Eight pistons of a hand pipette must move as one. They hang from this bar, which a central pushrod drives. Heights count from the plane on which the piston heads seat.

- Pistons: 1.01 mm, pitch 9 mm, in a row centred on the pushrod. Heads 2.2 mm across, 0.8 mm thick, free to shift 0.15 mm sideways.
- Two spring clips lie on the bar and must be lifted 0.2 mm by the heads. Four 2.2 mm tapping screws hold them, 9 and 27 mm to each side of the centre and 2.5 mm off the row.
- Pushrod: M4 thread, 8.7 mm long; its 5 mm shoulder seats at 2.8 mm.
- Frame: walls 10 mm apart, ends 67 mm apart; they keep the bar from turning.
- Room: 3.8 mm above, 6.5 mm below.
- Seal drag: 0.28 N a piston, estimated. Sag at the outer pistons: 0.01 mm at most.
- Repeated steam at 121 °C.
- 10,000 a year.

Sag and creep would show up as unequal doses, so the bar is moulded in glass-filled PPS, which stays stiff through the autoclave.

It is a channel open below, 66.4 × 9.6 × 6.5 mm, with a 2.4 mm top and 1.5 mm sides. That gives depth without thick sections that would warp. Even with one side's four drags all at the outermost piston, it sags 1.1 × 31.5³ / (3 × 14,000 × 113) = 0.007 mm.

Each head lies in a recess 2.5 mm wide and 0.6 mm deep. The 0.8 mm head therefore stands 0.2 mm proud and lifts the clip, and both recess and hole leave it 0.15 mm a side to find its cylinder.

The hub gives the M4 thread its full 8.7 mm, just over two diameters. Above the bar it is 6.2 mm across, since the nearest head recesses begin 3.25 mm from the axis. The thread is tapped after moulding. Bosses under the top give the clip screws their length.

CAD program (build123d, mm):

```python
"""Piston bar. Its origin lies in the lower face, 5.9 mm below the plane on which the piston heads seat."""

from math import radians, tan
from build123d import *

CUT = Mode.SUBTRACT
DRAFT = 0.6
PISTON_D = 1.01
CHANNELS = [9 * (k - 3.5) for k in range(8)]  # pitch 9, for 96-well plates
ROOM_Y = 5
BAR_H = 6.5
BAR_HALF = 33.2
BAR_HUB = 8.7
HEAD_D = 2.2
HEAD_T = 0.8
CLIP_PRESS = 0.2
CLIP_X = 18
CLIP_HOLES = [(-9, 2.5), (9, 2.5)]
PUSHROD_THREAD = 4
PILOT_D = 1.8


def lean(length, taper=DRAFT):
    """What a drafted wall moves in over this length."""
    return abs(length) * tan(radians(taper))


def boss(d, z0, z1, mode=Mode.ADD, at=(0, 0), plane=Plane.XY, taper=DRAFT):
    """A round boss or hole in the part being built: d across at z0, narrowing toward z1."""
    base = Plane(plane.from_local_coords((*at, z0)), plane.x_dir, plane.z_dir * (1 if z1 > z0 else -1))
    length = abs(z1 - z0)
    add(Solid.make_cone(d / 2, d / 2 - lean(length, taper), length, base) if taper else Solid.make_cylinder(d / 2, length, base), mode=mode)


def pad(w, h, z0, z1, mode=Mode.ADD, at=(0, 0), r=0, plane=Plane.XY, taper=DRAFT):
    """A rectangular pad or pocket in the part being built: w by h at z0, narrowing toward z1."""
    with BuildSketch(plane.offset(z0)) as outline:
        with Locations(at):
            RectangleRounded(w, h, r) if r else Rectangle(w, h)
    extrude(outline.sketch, z1 - z0, taper=taper, mode=mode)


with BuildPart() as part:
    pad(2 * BAR_HALF, 2 * ROOM_Y - 0.4, 0, BAR_H, r=1)
    pad(2 * BAR_HALF - 2, 2 * ROOM_Y - 3.4, 0, BAR_H - 2.4, CUT, r=0.5)
    boss(7.4, BAR_H - 2.4, 0)
    boss(6.2, BAR_H, BAR_HUB)
    boss(PUSHROD_THREAD, 0, BAR_HUB, CUT, taper=0)
    for way in (-1, 1):
        for x, y in CLIP_HOLES:
            boss(4.4, BAR_H - 2.4, 0, at=(way * CLIP_X + x, y))
            boss(PILOT_D, 0, BAR_H, CUT, at=(way * CLIP_X + x, y), taper=0)
    for x in CHANNELS:  # the heads float sideways
        boss(PISTON_D + 0.3, 0, BAR_H, CUT, at=(x, 0), taper=0)
        boss(HEAD_D + 0.3, BAR_H, BAR_H - HEAD_T + CLIP_PRESS, CUT, at=(x, 0), taper=0)

result = part.part
```
